Design one cam for three quarter-turn key locks on a hospital robot: one holds a battery drawer, two hold a service door. Distances are from the lock's axis.
- Each lock ends in an 8 mm square, 4.5 mm long, with an M5 screw and a 15 mm washer; the cam rests on a 16 mm shoulder.
- Battery drawer: the cam turns into a window, 13 × 46 mm, in a steel plate whose faces lie 26 and 30.8 mm away. The deck is 38.7 mm away.
- Service door: the cam turns through a slot 6.3 mm wide in a sheet whose faces lie 26 and 29 mm away. The slot is 36 mm long.
- A pull of 300 N on drawer or door acts along the lock's axis.
- 150 a year.

Both catches ask for a flat finger that reaches past 30.8 mm. I make it 31.5 mm long, so it passes right through the drawer's plate, stands 2.5 mm beyond the door's sheet and stays well off the deck.

The pull bends the finger flat-wise, so thickness counts. In 4.76 mm S235, 300 N at 28 mm from the axis, taken at the edge of the 15 mm washer, makes about 6 N m. Over a width of 20 mm that is about 80 MPa, a third of yield. The square hole leaves only 11.9 mm: at its edge, with no help from the washer, 300 N on a lever of 24 mm makes 7.2 N m and about 160 MPa, two thirds of yield. The cam holds. The same thickness leaves 1.5 mm of play in the door's slot, and lets the washer clamp the cam, since the square is a little shorter.

The square hole is 8.1 mm. The ends are rounded with 9.5 mm, so that the corners swing no wider than the tip, 31.5 mm; square ones would reach 33 mm. It is the play, not the rounding, that lets the cam into the door's slot. It is laser-cut, tumbled and zinc-plated.

The model, in build123d:

```python
"""Key lock cam. It sits on the square of a key lock, and points along -y."""

from build123d import *

PLATE = 4.76
CAM_L = 31.5
CAM_W = 20
CAM_SQUARE = 8


def outline(points, plane=Plane.XY):
    """A polygon of (x, y) or (x, y, corner radius)."""
    with BuildSketch() as sketch:
        turn = sum(a[0] * b[1] - a[1] * b[0] for a, b in zip(points, [*points[1:], points[0]]))
        Polygon(*[p[:2] for p in (points if turn > 0 else points[::-1])], align=None)
        for x, y, radius in (p for p in points if len(p) > 2):
            fillet(sketch.vertices().sort_by_distance((x, y, 0))[0], radius)
    return plane * sketch.sketch


def rectangle(x0, x1, y0, y1, radius=0, plane=Plane.XY):
    return outline([(x, y, radius) if radius else (x, y) for x, y in ((x0, y0), (x1, y0), (x1, y1), (x0, y1))], plane)


def pierce(sketch, reach=8):
    """Cuts a sketch through the wall that it lies on."""
    extrude(sketch, reach, both=True, mode=Mode.SUBTRACT)


def square(size, radius, plane):
    return rectangle(-size / 2, size / 2, -size / 2, size / 2, radius, plane).face()


with BuildPart() as cam:
    extrude(rectangle(-CAM_W / 2, CAM_W / 2, -CAM_L, CAM_W / 2, CAM_W / 2 - 0.5), -PLATE)
    pierce(square(CAM_SQUARE + 0.1, 0.3, Plane.XY))

result = cam.part
```
